Work is clamped against this part in the vise of a small cut-off stand. Datum: the axis of its front screw, at table level; X to the right, Y toward the moving jaw.

- The table has one slot running front to rear, in the floor of a groove 12 mm wide and 3.3 mm deep. Two M6 screws rise from it, at Y 0 and Y −22, with 12 mm washers.
- The part slides along the slot, and turns about the front screw to any angle from 0 to 45 degrees. The user reads the angle on it.
- The moving jaw is 52 mm wide and 19 mm high, and pushes with 800 N. At 0 degrees it pushes opposite the front screw; at 45 degrees its middle pushes 44 to 46 mm to the right, measured along the gripping face.
- Work is up to 20 mm high, but only 10 to 12 mm at 45 degrees.
- Its gripping face must be square to the table.
- 20,000 a year, used in grit and damp.

One casting can be wall, clamp plate and protractor together, so I die-cast it in A380, scale included.

The wall is 4 mm thick and 19 mm high, to match the jaw, and stands on a 4.5 mm floor with two gussets behind. Its face lies 11 mm ahead of the front screw. It is cast with 0.7 mm of stock and milled square, since draft would tilt it.

The front screw has a round hole. The rear one runs in an arc slot of 22 mm radius, from −10 to 60 degrees, which covers the range; its grip in a mitre must be tested. Under both screws the floor bridges the groove, which is as wide as the washers, so the same test must show that full tightening doesn't bend it. Ticks every 5 degrees are cast into the quadrant's edge, longer at every 15.

In a mitre the jaw pushes beyond the main wall, which ends at X 40. A wing therefore runs on to X 66, 13 mm high, enough for the low bar cut there. Its root is rounded to 10 mm. Stress there is estimated at 140 to 155 MPa, close to yield, so it is tested first. Powder coating finishes it.

The model, in FreeCAD:

```python
"""Fence."""

from math import acos, atan2, cos, hypot, radians, sin, tan

import FreeCAD as App
import Part
from FreeCAD import Vector

DRAFT = 1
SLOT_W = 6.6
FENCE_L = 80
FENCE_FACE = 11
FENCE_T = 4.5
WING_END, WING_H, WING_ROOT_R = 66, 13, 10  # the fence runs on, lower, to where the jaw pushes at 45 degrees
ARC_R, ARC_ANGLES, QUADRANT_R, TICK_STEP = 22, (-10, 60), 35.5, 5
JAW_H = 19
JAW_WALL = 4
FACE_STOCK = 0.7

X, Y, Z = Vector(1, 0, 0), Vector(0, 1, 0), Vector(0, 0, 1)


def belt(u, v, *circles):
    """The outline of a belt laid anticlockwise round circles (x, y, r) along u and v; a negative r is a hollow corner."""
    following = circles[1:] + circles[:1]
    runs = []
    for (x0, y0, r0), (x1, y1, r1) in zip(circles, following):
        out = atan2(y1 - y0, x1 - x0) - acos((r0 - r1) / hypot(x1 - x0, y1 - y0))
        runs.append((
            u * (x0 + r0 * cos(out)) + v * (y0 + r0 * sin(out)),
            u * (x1 + r1 * cos(out)) + v * (y1 + r1 * sin(out)),
        ))
    edges = []
    for (a, b), (c, _), (x, y, r) in zip(runs, runs[1:] + runs[:1], following):
        centre = u * x + v * y
        middle = centre + (b + c - centre * 2).normalize() * abs(r)
        edges.append(Part.LineSegment(a, b).toShape())
        edges.append(Part.Arc(b, middle, c).toShape())
    return Part.Wire(edges)


def gusset(x, y, z, reach, height):
    """A drafted triangular rib that stands at x, y, z against the wall."""
    sections = []
    for width, depth, level in ((6.5, reach, z), (5.5, reach / 6, z + height)):
        sections.append(Part.makePolygon([
            Vector(x - width / 2, y + depth, level),
            Vector(x + width / 2, y + depth, level),
            Vector(x + width / 2, y, level),
            Vector(x - width / 2, y, level),
            Vector(x - width / 2, y + depth, level),
        ]))
    return Part.makeLoft(sections, True, True)


def polar(r, angle):
    """The point at radius r and an angle in degrees."""
    return Vector(r * cos(radians(angle)), r * sin(radians(angle)), 0)


def arc_slot(half, z):
    """The outline of the arc slot at height z, half its width to each side of the arc."""
    start, stop = 270 - ARC_ANGLES[1], 270 - ARC_ANGLES[0]
    middle = (start + stop) / 2
    inner, outer = ARC_R - half, ARC_R + half
    arcs = (
        (polar(outer, start), polar(outer, middle), polar(outer, stop)),
        (polar(outer, stop), polar(ARC_R, stop) + polar(half, stop + 90), polar(inner, stop)),
        (polar(inner, stop), polar(inner, middle), polar(inner, start)),
        (polar(inner, start), polar(ARC_R, start) + polar(half, start - 90), polar(outer, start)),
    )
    return Part.Wire([Part.Arc(*[p + Z * z for p in arc]).toShape() for arc in arcs])


def fence_casting():
    """Around its pivot screw, with the gripping face toward +Y."""
    end, back, face = FENCE_L / 2, FENCE_FACE - JAW_WALL, FENCE_FACE + FACE_STOCK
    circles = (
        (WING_END - 1, face - 1, 1), (1 - end, face - 1, 1), (36 - end, 1, 36), (0, 0, QUADRANT_R),
        (9, -28.5, 6), (25.5, -16.5, -WING_ROOT_R), (end, 4.5, 10), (WING_END - 2, 2, 2),
    )
    inset = JAW_H * tan(radians(DRAFT))
    top = belt(X, Y, *[(x, y, r - inset) for x, y, r in circles])
    top.translate(Z * JAW_H)
    fence = Part.makeLoft([belt(X, Y, *circles), top], True, True)
    # leaves the wall and the floor
    outline = belt(Y, Z, (back - 1, FENCE_T + 1, 1), (back - 0.5, 2 * JAW_H, 1), (-FENCE_L, FENCE_T + 1, 1))
    outline.translate(X * -FENCE_L)
    fence = fence.cut(Part.Face(outline).extrude(X * (2 * FENCE_L)))
    outline = belt(X, Z, (end + 2, WING_H + 2, 2), (2 * WING_END, WING_H + 1, 1), (end, 2 * JAW_H, 1))
    outline.translate(Y * -FENCE_L)
    fence = fence.cut(Part.Face(outline).extrude(Y * (2 * FENCE_L)))
    for i in (-1, 1):
        fence = fence.fuse(gusset(i * (end - 8.5), back + 1, FENCE_T, -10, JAW_H - FENCE_T))
    fence = fence.removeSplitter()

    # Pivot hole and arc slot
    wide = SLOT_W / 2 + FENCE_T * tan(radians(3))
    fence = fence.cut(Part.makeCone(SLOT_W / 2, wide, FENCE_T))
    fence = fence.cut(Part.makeLoft([arc_slot(SLOT_W / 2, 0), arc_slot(wide, FENCE_T)], True, True))

    # Mitre scale, read against the table's slot
    for angle in range(ARC_ANGLES[0], ARC_ANGLES[1] + 1, TICK_STEP):
        length = 2.5 if angle % 15 else 4.5
        tick = Part.makeBox(length, 0.6, 0.3, Vector(QUADRANT_R - 1 - length, -0.3, FENCE_T - 0.3))
        tick.rotate(Vector(0, 0, 0), Z, 270 - angle)
        fence = fence.cut(tick)
    return fence


# the face is milled square
result = fence_casting().cut(
    Part.makeBox(4 * WING_END, FENCE_FACE, 4 * JAW_H, Vector(-2 * WING_END, FENCE_FACE, -2 * JAW_H))
).removeSplitter()
Part.show(result)
```
